This compound gear drives the output wheel of a servo and carries the heaviest tooth load in the train: 53 N at stall. It turns on a fixed 1.5 mm steel pin between another gear, whose top is z 0, and a fixed 3.45 mm boss at z 8.7 mm. On one side, 9 mm away, its driver has 8 teeth (module 0.5, 25°, shift +0.3) from z 5.45 to 9.55; on the other, 11.1 mm away, the output wheel has 27 (module 0.6, 25°, shift −0.3) from z 0.15 to 5.45, with a 7 mm shaft collar above it. Service is greased, −10 to +55 °C, at 200,000 a year.

The driver sits high and the output wheel low, so the wheel goes on top and its pinion points down. The centre distances give 28 teeth at module 0.5 and 10 at module 0.6.

The pinion decides the strength. Over the output wheel's 5.3 mm face it sees 53 / (5.3 × 0.6) = 17 MPa before tooth form and notch. Full-round roots keep the notch mild, and more than 1.6 mm of acetal remains between root and bore. Repeated stalls are still to be tested.

The wheel is 14.7 mm across and passes the output's collar with 0.25 mm to spare. Its face is 3.4 mm, but a dish leaves a web of only 1.5 mm, so the moulding has no thick disc to sink. The dish also makes room for the fixed boss, which reaches below the wheel's top. The gates sit on the dish floor, where nothing runs.

The bore is 1.55 mm across and 8.4 mm long, which resists tilt.

CAD program (CadQuery, mm):

```python
"""Third gear. A dished wheel with its long pinion pointing down. The pinion's lower end is z 0 here, and z 0.15 in the brief, midway in the end play."""

import math
import cadquery as cq

DRAFT = 0.6
LEAD_IN = 0.3
EDGE_BREAK = 0.1
INSIDE_R = 0.3
PIN_PLAY = 0.05
STAGE_3, STAGE_4 = (0.5, 8, 28, 0.3, 25, 0.025), (0.6, 10, 27, 0.3, 25, 0.03)
PINION_ADDENDUM, WHEEL_ADDENDUM, ROOT_CLEARANCE = 0.9, 1.0, 0.25  # in modules
DECK = 20.0
WHEEL_GAP = 0.7
GEAR_1_FACE, GEAR_2_FACE, GEAR_3_FACE, OUT_FACE = 1.2, 1.7, 3.4, 5.3
GEAR_1_Z = DECK + 0.35
GEAR_2_Z = GEAR_1_Z + GEAR_1_FACE + WHEEL_GAP
GEAR_3_Z = OUT_Z = GEAR_2_Z + GEAR_2_FACE + WHEEL_GAP
GEAR_TOP = OUT_Z + OUT_FACE + WHEEL_GAP + GEAR_3_FACE
GEAR_3_H = GEAR_TOP - GEAR_3_Z
GEAR_3_WEB, GEAR_3_RIM_D, GEAR_3_HUB_D = 1.5, 9.8, 4.0
GEAR_3_HUB_H = GEAR_3_H - 1.0  # the fixed boss reaches down into the dish
CENTRE_PIN_D = 1.5


def lean(height):
    """How far a drafted wall moves in over that height."""
    return abs(height) * math.tan(math.radians(DRAFT))


def turned(profile):
    """A round feature about the upright axis; the profile is (diameter, z) from one end to the other."""
    points = [(0, profile[0][1]), *[(d / 2, z) for d, z in profile], (0, profile[-1][1])]
    return cq.Workplane("XZ").polyline(points).close().revolve(360, (0, 0), (0, 1))


def peg(d, z0, z1):
    """A drafted boss or cored hole: d across at z0, narrowing toward z1."""
    return turned([(d, z0), (d - 2 * lean(z1 - z0), z1)])


def toothed(stage, teeth, shift, addendum, mate_addendum, phase):
    """An involute spur gear's outline, a tooth centred at the phase angle. Each root is one full round, tangent to both flanks."""
    module, alpha, thinning = stage[0], math.radians(stage[4]), stage[5]
    pitch_r = module * teeth / 2
    base_r, tip_r = pitch_r * math.cos(alpha), pitch_r + module * (addendum + shift)
    root_r = pitch_r - module * (mate_addendum + ROOT_CLEARANCE - shift)
    at_pitch = (math.pi / 2 + 2 * shift * math.tan(alpha) - thinning / module) / teeth

    def roll(r):
        return math.acos(min(base_r / r, 1))

    def half_tooth(r):
        return at_pitch + math.tan(alpha) - alpha - math.tan(roll(r)) + roll(r)

    def flank(r, tooth, side):
        angle = math.radians(phase + 360 * tooth / teeth) + side * half_tooth(r)
        return r * math.cos(angle), r * math.sin(angle)

    def bottom(r):
        """The radius down to which a round reaches that leaves the flanks at r."""
        half_gap = math.pi / teeth - half_tooth(r)
        return r * (math.cos(half_gap) - math.sin(half_gap) * math.tan(math.pi / 4 - (half_gap + roll(r)) / 2))

    blend_r = next(r for r in (root_r + k * module / 100 for k in range(100)) if bottom(r) >= root_r)
    foot_r = max(base_r, blend_r)
    radii = [foot_r + (tip_r - foot_r) * (k / 6) ** 2 for k in range(7)]
    outline = cq.Workplane("XY").moveTo(*flank(blend_r, 0, -1))
    for k in range(teeth):
        if foot_r > blend_r:
            outline = outline.lineTo(*flank(foot_r, k, -1))
        outline = (
            outline.spline([flank(r, k, -1) for r in radii[1:]], includeCurrent=True)
            .lineTo(*flank(tip_r, k, 1))
            .spline([flank(r, k, 1) for r in radii[-2::-1]], includeCurrent=True)
        )
        if foot_r > blend_r:
            outline = outline.lineTo(*flank(blend_r, k, 1))
        outline = outline.threePointArc(flank(bottom(blend_r), k + 0.5, 0), flank(blend_r, (k + 1) % teeth, -1))
    return outline.close()


def pinion(stage):
    return toothed(stage, stage[1], stage[3], PINION_ADDENDUM, WHEEL_ADDENDUM, 0)


def wheel(stage, facing):
    """The stage's wheel, with a gap toward its pinion."""
    return toothed(stage, stage[2], -stage[3], WHEEL_ADDENDUM, PINION_ADDENDUM, facing + 180 / stage[2])


def running_bore(pin_d, z0, z1):
    """A gear's bore, with a lead-in at the end that goes over the pin."""
    d = pin_d + PIN_PLAY
    return turned([(d + 2 * LEAD_IN, z0), (d, z0 + LEAD_IN), (d, z1 - EDGE_BREAK), (d + 2 * EDGE_BREAK, z1)])


wheel_z = GEAR_3_H - GEAR_3_FACE
web_z = wheel_z + GEAR_3_WEB
result = (
    pinion(STAGE_4)
    .extrude(wheel_z)
    .union(wheel(STAGE_3, 180).extrude(GEAR_3_FACE).translate((0, 0, wheel_z)))
    .cut(peg(GEAR_3_RIM_D, GEAR_3_H, web_z))
    .union(peg(GEAR_3_HUB_D, web_z, GEAR_3_HUB_H))
    .edges("%CIRCLE")
    .filter(lambda edge: edge.IsClosed() and abs(edge.Center().z - web_z) < 0.001)
    .fillet(INSIDE_R)
    .cut(running_bore(CENTRE_PIN_D, 0, GEAR_3_HUB_H))
)
```
